When power fails, a pin rises beside a robot joint's motor shaft and must catch something that turns with it. This part is what it catches.

- Sits loose on a Ø24 shaft, clamped by 127 N between two dry linings, Ø24.2 to Ø31, friction 0.4
- The pin's collar is Ø10, 2.5 mm high, centred 46 mm from the axis; while the pin is down, the Ø3 stem above the collar stands beside the turning part
- Fixed posts leave a free circle of 45 mm radius
- The shaft turns 101 times for one turn of the joint; the joint may move 2° at most before the catch
- May be caught at 3,030 rpm, after which the linings slip
- 6,000 a year

The linings pass 127 × 0.4 × 2 × 13.8 mm = 1.4 N m, so a catch mainly has to stop the star's own mass. A light, springy part therefore suffers less than a heavy one. It is blanked from hard spring strip, 1.2 mm thick.

Two arms give 180° / 101 = 1.8° at the joint; a single arm would allow 3.6°. The tips end at 44 mm. That overlaps the collar, whose near side is at 41 mm, by 3 mm, and stays 1 mm inside the posts. The pin's stem is nearer: its near side is at 44.5 mm, which leaves the tips 0.5 mm while the pin is down.

The arms form one long ellipse, 10 mm wide at the middle. Their width follows the bending moment, so the whole length springs. R20 fillets lead them into a Ø35 ring that covers the linings. The bore is Ø24.2, free on the shaft. At full speed I estimate a blow of 920 N and 950 MPa at the root, in strip of 1,400 MPa; this needs a test.

CAD program (build123d, mm):

```python
"""Large brake star."""

from types import SimpleNamespace as Sizes
from build123d import *

LIP_GAP = 0.1  # a port's lip stays off the flange, so that the screws clamp the floor


class Seam(Sizes):
    """Hexagon screws stand in a port, drop through keyholes in a flange and lock with a twist; a flat ring covers their heads."""

    step = 0.8  # the flat ring's seat on the flange's side of the spanner gap
    seat_deep = 0.9
    band_cover = 0.6  # of the flat ring as moulded, over its seats
    band_play = 0.5  # it lies against the flange's rim, and stays this far off the step that turns past it
    stretch = 1.03  # seat over moulded bore: 110.9 goes on 114.2

    def __init__(self, **sizes):
        super().__init__(**sizes)
        self.seat_r = self.r - self.seat_deep
        self.bearing_face = self.rim + self.step
        self.first = 180 / self.count
        self.bore_r = self.bolt_r - self.m - 1


LARGE_SEAM = Seam(r=58, rim=2.2, band=6.8, spigot_r=55.5, spigot=2, bolt_r=50, count=10, m=4, tap=7.3, key_d=8.5, twist=9)
STAR = Sizes(seat=5.2, lining=0.8, friction=0.4, thickness=1.2, washer=0.8, spring=3, face=3.5, play=0.1)
SHAFT_FLAT = Sizes(deep=0.6, at=180, run_out=0.3)  # drives the pressure washer and the code wheel
PIN = Sizes(play=0.08, collar_from=2.8, collar_to=5.3, collar_d=10, stem_d=3, top=14, stroke=3, reach=2)
STANDOFF = Sizes(flats=5, m=3, thread=6, lower=20, middle=10, upper=16)  # locked, at 0.8 N m; the cap screws go in dry at 0.4 N m and cannot turn them
BOARD = 1.6
BRACKET = Sizes(thickness=1.5, arm=8.5, ring=6, corner=1.5, bend=1.5, pad_wide=19, pad_deep=12, tab_wide=19, tab=4.5)
GUARD = Sizes(gap=0.5, neck=6, drop=4, wide=15, below=1.5, window=4, window_high=7, tie_below=5)  # the bracket's tongue between wires and brake star
READHEAD = Sizes(deep=8, wide=16, high=4, screws=11, screw=8, gap=0.5)
CODE_WHEEL = Sizes(top=17, hub=3.6, hub_wall=2.5, disc=0.8, screw=3, screw_z=14.9)
TUBE_BEARING = Sizes(section=3, width=4, flange=0.8)  # F6703
MAGNET_RING = Sizes(section=7, high=4.4, track=1.4, hub=5, screw_z=2.9, flat=0.3, flat_long=3)  # carries no torque: its set screw is only snug, and comes out for a change of board
TUBE_BUSH = Sizes(skirt=2.2, wall=0.8, lip=0.8, barb=0.3, groove=1, slit=0.5)  # the wires' edge guard
FOOT = Sizes(thickness=2, flange=5.5, screws=3.3, count=4, m=2, screw=5, flat_at=15)  # the cable tube's flange and its screws, outward from the tube's wall
CAP = Sizes(wall=2, proud=0.3, bead=1.3, bead_top=4, crown_from=1.8, pocket_d=6.6, floor=1.8, boss_d=9.4, draft=1.5, screw=6, washer=0.5,
            step=0.4, lap=2, gap=0.4, skirt=0.15, pad=0.4, pad_wide=19, pad_below=11, rib=0.8, rib_wide=2, gate=3)


class Joint(Sizes):
    """One size of joint. The gear has the sizes of a hat-type strain wave unit."""

    slide = 1.5  # length of the slide ring
    slide_wall = 0.8
    lip = 2  # the stator's stop, under the deck
    sleeve = 4  # wall round the stator where the wires pass
    plate_lip = 5  # from the rear bearing to the housing's shoulder
    preload_room = 2
    hub_floor = 3.5  # the output flange, under the front bearing
    pilot = 2.5  # height of the output flange's rim round the circular spline
    relief = 0.15  # of the shaft behind the rear bearing's seat

    def __init__(self, **sizes):
        super().__init__(**sizes)
        seam = self.seam
        self.r = seam.r
        self.room_r = self.r - self.wall
        self.rim_r = self.r - CAP.step
        self.face = -self.out - seam.spigot
        self.spline = -self.out + seam.bearing_face
        self.neck = -self.out + seam.rim + seam.band
        self.end = self.neck - self.slide
        self.race = self.spline + self.spline_w
        self.brim = self.race + self.race_w
        self.plate = self.brim + self.brim_w
        self.shoulder = self.plate + self.plate_w
        self.stack = self.deck - self.lip - self.stack_w
        self.rear = self.shoulder - self.plate_lip - self.bearing.width
        self.collar = self.race + self.cam_hub
        self.cam = self.race - self.cam_w  # the cam lies wholly under the teeth
        self.front = self.cam - 0.5 - self.bearing.width
        self.hub = self.front - self.hub_floor
        self.shaft_r = self.bearing.bore_r - 0.5
        self.flat_r = self.shaft_r - SHAFT_FLAT.deep
        self.shaft_top = self.deck + CODE_WHEEL.top - CODE_WHEEL.disc
        self.star = self.deck + STAR.seat + STAR.lining
        self.washer = self.star + STAR.thickness + STAR.lining
        self.clip = self.washer + STAR.washer + STAR.spring
        self.guard = self.stator_r + self.sleeve + GUARD.gap
        self.board = self.deck + STANDOFF.lower
        self.bracket = self.board + BOARD + STANDOFF.middle
        self.bracket_top = self.bracket + BRACKET.thickness
        self.boss = self.bracket_top + STANDOFF.upper
        self.magnet = self.bracket_top + TUBE_BEARING.flange
        self.tube_foot = self.hub - FOOT.thickness
        self.tube_top = self.magnet + MAGNET_RING.high + LIP_GAP + TUBE_BUSH.skirt
        self.bush = self.tube_top - TUBE_BUSH.skirt
        self.read_r = self.tube_r + MAGNET_RING.section + READHEAD.gap + READHEAD.deep / 2


LARGE = Joint(
    name="Large", seam=LARGE_SEAM, out=70, port=65, wall=4, flank=24, crotch=2, deck=11,
    rim_z=39, slant=19, cap_top=69, cap_r=53.5, cap_round=7, dome=3,
    gear_size=25, gear_r=55, spline_w=10, race_w=20.7, brim_w=3.3, plate_w=4, spline_r=42.5, race_r=44.5, flex_r=31.5,
    gear_bolt_r=51, gear_count=12, gear_screw=35, gear_tap=8.2, flange_bolt_r=38.5, flange_count=16, flange_screw=20, flange_sink=0, m=4,
    bearing=Sizes(name=6805, bore_r=12.5, r=18.5, width=7, inner_r=14.4), hub_r=24,
    cam_w=8.5, cam_hub=0, cam_seat_r=14, collar_r=22, collar_w=3.5, waist_r=14, shaft_bore_r=9.5,  # the cam is solid to 45.2 across, and is screwed
    clutch=Sizes(strip=0.4, wide=2.5, turns=3, free=5.9, newtons=127),  # the star slips at 1.4 N m, 142 N m at the joint
    preload=Sizes(strip=0.5, wide=2.5, turns=2, free=4.5, newtons=160),  # against the wave generator's thrust of 120 N
    clip_w=1.2, clip_deep=0.55, cap_pads=(), dowel_at=233,
    stator_r=42.5, stack_w=32, winding=4.5, gap_r=26, tube_r=8.5, tube_bore_r=7,
    motor=Sizes(torque=1.5, amps=10, peak=2.3, wire="1 mm2 silicone", wire_d=2.5, channel=10, plug=20),  # 15.3 A at the peak; 39 V induced at full speed
    star_arm=10, star_ring=17.5, star_root=20, pin_d=5, pin_guide=19,  # caught at full speed, an arm strikes with 920 N: 950 MPa in the star, 550 in the pin
    pin_r=46, pin_at=165, post_r=48, posts=(45, 135, 225, 315), read_at=225, wheel_r=24, board_r=52.5, board_flat=40,
    sockets=dict(J1=(31, -21), J2=(38, 83), J3=(32, 19), J4=(38, 103), J5=(36.5, 270), J6=(46, 148), J7=(30, 180), J8=(38, 64)),
)
j = LARGE

with BuildPart() as star:
    with BuildSketch():
        Circle(j.star_ring)
        Ellipse(j.pin_r - PIN.reach, j.star_arm / 2)
    extrude(amount=STAR.thickness)
    fillet([edge for edge in star.edges().filter_by(Axis.Z) if abs(edge.center().Y) > 0.1], j.star_root)
    Hole(j.shaft_r + STAR.play)

result = star.part
```
